- The curved door of a delivery robot turns about an upright axis on a bearing at its foot. This part ties the door's top to a second pivot on the same axis, so that a pull does not bend the door outward.
- Pivot: a fixed 6 mm shoulder screw with a plastic bush, 8 mm outside, pressed into this part. The bush's 12 mm flange lies underneath.
- Door: a level tongue with two 3.4 mm holes, 101 mm ahead of the axis and 32 mm to each side. M3 screws come from above; nothing can be held below.
- Height: the tongue's underside is 8 mm above the face that the pivot screw stands on.
- Motion: 100° to and fro at each delivery.
- Load: 50 N outward at the tongue.
- Indoors, unseen. 3,000 a year.

Three holes in one plane have to be joined, so a flat plate is enough. It is laser cut from 3 mm aluminium and tumbled to take the edges off.

The outline is a solid triangle from the pivot to the two screws, with 4 mm of metal round each threaded hole. A single bar to the tongue's middle would hold the pull but let the door's top twist. The triangle also ties the tongue against turning.

Round the pivot the plate widens to an eye of 22 mm. Beside the 8 mm hole that leaves 14 × 3 = 42 mm², and 50 N gives 1.2 MPa. The eye also backs the bush's whole flange. The hole is reamed, as the bush holds by its press fit.

The two screw holes are tapped M3 in the plate itself, since no nut can be held underneath. At 3 mm the plate takes up less than half of the 8 mm of height, and leaves room for the flange.

The model, in FreeCAD:

```python
"""Door stay."""

import math

import FreeCAD as App
import Part
from FreeCAD import Vector

SIDES = (1, -1)
STAY_SCREWS = [(s * 32, -101) for s in SIDES]
STAY_END = 5.5
STAY_EYE = 11
BUSH_D = 8
SHEET = 3


def holes(d, points):
    """Makes the cutters for round holes through the sheet."""
    return [Part.makeCylinder(d / 2, SHEET + 2, Vector(x, y, -1)) for x, y in points]


def flip(p):
    """Gives the same point on the other side of the stay."""
    return Vector(-p.x, p.y, p.z)


# right half of the outline: the long side runs from the eye to the screw end
screw = Vector(*STAY_SCREWS[0], 0)
along = Vector(screw).normalize()
out = Vector(-along.y, along.x, 0)
down = Vector(0, -1, 0)

eye = out * STAY_END + along * math.sqrt(STAY_EYE**2 - STAY_END**2)
side = screw + out * STAY_END
corner = screw + (out + down).normalize() * STAY_END
bottom = screw + down * STAY_END

outline = Part.Wire([
    Part.Arc(eye, Vector(0, STAY_EYE, 0), flip(eye)).toShape(),
    Part.LineSegment(flip(eye), flip(side)).toShape(),
    Part.Arc(flip(side), flip(corner), flip(bottom)).toShape(),
    Part.LineSegment(flip(bottom), bottom).toShape(),
    Part.Arc(bottom, corner, side).toShape(),
    Part.LineSegment(side, eye).toShape(),
])

stay = Part.Face(outline).extrude(Vector(0, 0, SHEET))
stay = stay.cut(holes(BUSH_D, [(0, 0)]) + holes(3, STAY_SCREWS))

result = stay
Part.show(result)
```
